An L-shaped foam roll supports a person under the arm and wears a washable cover that is pulled on from its tip. The foam's upright grows from 34 to 40 mm radius over 86 mm, bends by 67° on a centre line of 64 mm radius, and continues as a bar of 51 mm radius, 268 mm long. Side panels cover its flanks up to 23 mm from the middle plane. Discs of 32 and 49 mm radius are stitched over the panels' ends at the roll's top and tip. This panel fills the space from the middle plane to the right side panel: down the inside of the bend, along the bar, round the tip and back to a 54 mm wide strap that enters the upright from outside. It is rubbed by clothing and wiped with disinfectant. 1,000 are sewn a year.

Inside the bend the panel's two edges differ in length. The one at the middle plane runs closest to the bend's centre, and the one 23 mm away is about 7 mm longer. A panel that ends at the middle plane can have each edge cut to its own length, where a strip across both halves would wrinkle in the middle.

Coated fabric, 1 mm thick, wipes clean and stretches over the remaining curve. The panel is cut out and sewn to its neighbours inside out. It is about 24 mm wide round the roll and more than 0.8 m long. At the tip it turns in over the roll's end. One slanted cut, 30° to the upright, ends it both below the strap and under the top disc, and leaves the strap's side open for putting the cover on. At 37° the cut would end 7 mm below the roll's end beside the right side panel, and leave a corner of foam bare to the disinfectant. At 30° the panel turns in under the disc's rim, by 5 mm at the side panel and 15 mm at the middle plane, plus the seam allowance. Its other end then lies 17 mm below the strap at the middle plane, where the band that shuts the cover still laps it by 3 mm. The designer of the panel across the middle plane is asked for the same 30°, so that the two halves end level.

The model, in CadQuery:

```python
"""Roll gusset. The roll's middle plane lies at x = 53.5; its top points to +y, and the strap comes from +z."""

import math
import cadquery as cq

CLOTH = 1  # the cushions' covers, of coated fabric
STRAP_W = 54
ROLL_X, ROLL_Z, ROLL_TOP, ROLL_ELBOW, ROLL_ANGLE, ROLL_L, ROLL_BEND = 53.5, -45, 60, -70, 67, 312, 64
ROLL_R = (35, 41, 52)  # at the top, at the elbow, along the bar
ROLL_EDGE = 3
GUSSET = 23


def polar(r, angle, about=(0, 0)):
    return about[0] + r * math.cos(math.radians(angle)), about[1] + r * math.sin(math.radians(angle))


def tan(angle):
    return math.tan(math.radians(angle))


def panel(cover, x=(-400, 400), y=(-400, 400), z=(-400, 400), tilt=0):
    """The panel of a cushion's cover that lies between these seams, which may be tilted about x."""
    seams = (
        cq.Workplane("XY")
        .box(x[1] - x[0], y[1] - y[0], z[1] - z[0], centered=False)
        .translate((x[0], y[0], z[0]))
        .rotate((0, 0, 0), (1, 0, 0), tilt)
    )
    return cover.intersect(seams)


def cloth(body):
    return body(0).cut(body(CLOTH))


def roll_path():
    """The middle line of the roll, in the plane x = ROLL_X."""
    knee, setback = (ROLL_ELBOW, ROLL_Z), ROLL_BEND * tan(ROLL_ANGLE / 2)
    return (
        cq.Workplane("YZ", origin=(ROLL_X, 0, 0))
        .moveTo(ROLL_TOP - CLOTH, ROLL_Z)
        .lineTo(ROLL_ELBOW + setback, ROLL_Z)
        .tangentArcPoint(polar(setback, 180 + ROLL_ANGLE, knee), relative=False)
        .lineTo(*polar(ROLL_L - CLOTH, 180 + ROLL_ANGLE, knee))
        .wire()
        .val()
    )


def roll_body(inset):
    top, knee, bar = (r - inset for r in ROLL_R)
    path, upright = roll_path(), ROLL_TOP - CLOTH - ROLL_ELBOW - ROLL_BEND * tan(ROLL_ANGLE / 2)
    bend, length = ROLL_BEND * math.radians(ROLL_ANGLE), path.Length()

    def ring(s, r):
        plane = cq.Plane(path.positionAt(s / length), xDir=(1, 0, 0), normal=path.tangentAt(s / length))
        return cq.Workplane(plane).circle(r).val()

    def swell(f):
        return knee + (bar - knee) * math.sin(f * math.pi / 2)

    upper = cq.Solid.makeLoft([ring(inset, top), ring(upright, knee)], True)
    elbow = cq.Solid.makeLoft([ring(upright + bend * k / 6, swell(k / 6)) for k in range(7)])
    lower = cq.Solid.makeLoft([ring(upright + bend, bar), ring(length - inset, bar)], True)
    return (
        cq.Workplane(obj=upper)
        .union(cq.Workplane(obj=elbow))
        .union(cq.Workplane(obj=lower))
        .faces("%PLANE")
        .edges()
        .fillet(ROLL_EDGE - inset)
    )


GUSSET_X, STRAP_GAP = (ROLL_X - GUSSET, ROLL_X + GUSSET), STRAP_W / 2 + 1
RIGHT_HALF = (ROLL_X, GUSSET_X[1])
GUSSET_TILT = -30  # one cut ends the panel below the strap and under the top disc

under_strap = cq.Location((0, 0, 0), (1, 0, 0), -GUSSET_TILT) * cq.Location(
    (0, -STRAP_GAP, ROLL_Z + math.sqrt(ROLL_R[1] ** 2 - GUSSET ** 2) - CLOTH)
)

result = panel(
    cloth(roll_body), x=RIGHT_HALF, z=(-500, under_strap.toTuple()[0][2]), y=(-500, 500), tilt=GUSSET_TILT
)
```
